Close the top of a drone's battery case for good, with a flame-retardant cover that pupils cannot open; 30,000 a year. Measure from the case's rim, with y = 0 at its front face. The case, of PC-ABS V0, is 36.4 mm wide with 1 mm walls; its sides run back to y = 53.2, and its rear bulges to y = 56.6 in the middle. The front wall has a notch for a plug, open at the rim, 8.1 mm wide there and narrowing to 7.4 mm at 6 mm depth; only its lowest 4 mm may stay open. Inside, a lithium cell's top lies 0.5 mm below the rim and needs that room to swell, from y = 8.9 to 51.9. A circuit board stands across the case at y = 6. Above the rim the drone leaves 1.1 mm, and the front edge must slide in under a fixed stop.

Ultrasonic welding closes the case without screws and needs like plastics, so the lid is PC-ABS V0, like the case. The energy director, the small ridge that melts, belongs on the case's rim, and the lid's underside is flat; all sizes are those after welding. The model shows only the lid, and still lacks the ridge on the case's rim. It is a flat injection moulding, fed in the middle so that it fills evenly to its edge. The gate is on top, away from the cell, and its scar is cut flush before the lid is welded on: the drone leaves only 0.1 mm above, and a dimple deep enough for the scar, about 0.5 mm, would halve the plate's thickness over the cell.

The plate follows the case's outline and is 1 mm thick, which leaves 0.1 mm under the stop and the whole 0.5 mm over the cell.

Four tongues locate it roughly for welding: the front one and the two at the sides centre its front end, and the rear one lets it slide back by no more than 0.25 mm. Forward it can slide 0.8 mm, and its rear end can swing about 2 mm to either side, because the three that centre it have 0.1 mm of play each way and all stand within 4.4 mm of the front face. So the welding nest reaches 0.8 mm up past the rim and holds the lid's front edge and both sides flush with the case's. The lid's top ends 1 mm above the rim, so the nest stays 0.2 mm clear of the welding horn. The front tongue fills the top 2 mm of the plug's notch, with 0.1 mm of play at each side and the same lean as the notch, so it centres as it drops in. One of 14 mm stands inside the rear wall, behind the cell, and two short ones stand inside the side walls, ahead of the board; these three are 1.5 mm deep. The upper front edge has a 0.6 mm chamfer to slip under the stop.

CAD program (FreeCAD, mm):

```python
"""Battery lid, in the drone's coordinates: the case's rim lies at z = 27.6, and its front face at y = -17.2."""

from math import radians, tan

import FreeCAD as App
import Part
from FreeCAD import Vector

DRAFT = 0.7
SHUT_OFF = 3.5  # the lean of edges along which steel shuts on steel
BLADE_WAY = 3.7
PACK_HALF, PACK_Z, PACK_HEIGHT, PACK_WALL = 18.2, 18.6, 10, 1.0
PACK_FRONT, PACK_CORNER, PACK_REAR = -17.2, 36, 39.4
PACK_MID = PACK_Z + PACK_HEIGHT / 2
PACK_ROUND = PACK_WALL / 2  # the tray's inside corners
LEAD_IN = 0.6


def block(x0, x1, y0, y1, z0, z1, draft=DRAFT):
    """A box that runs from z0 up or down to z1, and narrows on its way by the draft, or by one draft in x and another in y."""
    dx, dy = [abs(z1 - z0) * tan(radians(angle)) for angle in (draft if isinstance(draft, tuple) else (draft, draft))]
    sections = []
    for z, in_x, in_y in ((z0, 0, 0), (z1, dx, dy)):
        a, b, c, d = x0 + in_x, x1 - in_x, y0 + in_y, y1 - in_y
        sections.append(Part.makePolygon([Vector(a, c, z), Vector(b, c, z), Vector(b, d, z), Vector(a, d, z), Vector(a, c, z)]))
    return Part.makeLoft(sections, True, True)


def paired(shape):
    """A feature of the left side together with its mirror image."""
    return [shape, shape.mirror(Vector(0, 0, 0), Vector(1, 0, 0))]


def pack_plate(z, height):
    left, right = Vector(-PACK_HALF, PACK_CORNER, z), Vector(PACK_HALF, PACK_CORNER, z)
    sides = Part.makePolygon([left, Vector(-PACK_HALF, PACK_FRONT, z), Vector(PACK_HALF, PACK_FRONT, z), right])
    rear = Part.Arc(right, Vector(0, PACK_REAR, z), left).toShape()
    plate = Part.Face(Part.Wire(sides.Edges + [rear])).extrude(Vector(0, 0, height))
    corners = [e for e in plate.Edges if e.BoundBox.ZLength > height / 2]
    return plate.makeFillet(PACK_ROUND + PACK_WALL, corners)


PACK_LID_Z = PACK_Z + PACK_HEIGHT - PACK_WALL


def nose_lead_in(z, way):
    """The chamfer on the lower (-1) or upper (1) front edge."""
    x = -PACK_HALF - 1
    points = [
        Vector(x, PACK_FRONT - 1, z - way * (LEAD_IN + 1)),
        Vector(x, PACK_FRONT + LEAD_IN + 1, z + way),
        Vector(x, PACK_FRONT - 1, z + way),
    ]
    return Part.Face(Part.makePolygon(points + points[:1])).extrude(Vector(2 * (PACK_HALF + 1), 0, 0))


def make_battery_lid():
    lid = pack_plate(PACK_LID_Z, PACK_WALL)  # fed in the middle of its top, where the gate's scar is cut flush
    # Tongues that locate it roughly for welding, while the nest holds its front edge and sides; one closes the connector's notch
    half = BLADE_WAY + (PACK_LID_Z - PACK_MID + 2) * tan(radians(SHUT_OFF)) - 0.1
    tongues = [
        block(-half, half, PACK_FRONT, PACK_FRONT + PACK_WALL, PACK_LID_Z, PACK_MID + 2, (SHUT_OFF, DRAFT)),
        block(-7, 7, 36.6, 37.6, PACK_LID_Z, PACK_LID_Z - 1.5),
    ]
    tongues += paired(block(PACK_HALF - PACK_WALL - 1.1, PACK_HALF - PACK_WALL - 0.1, -15.2, -12.8, PACK_LID_Z, PACK_LID_Z - 1.5))
    lid = lid.multiFuse(tongues).removeSplitter()
    return lid.cut(nose_lead_in(PACK_Z + PACK_HEIGHT, 1))


result = make_battery_lid()
Part.show(result)
```
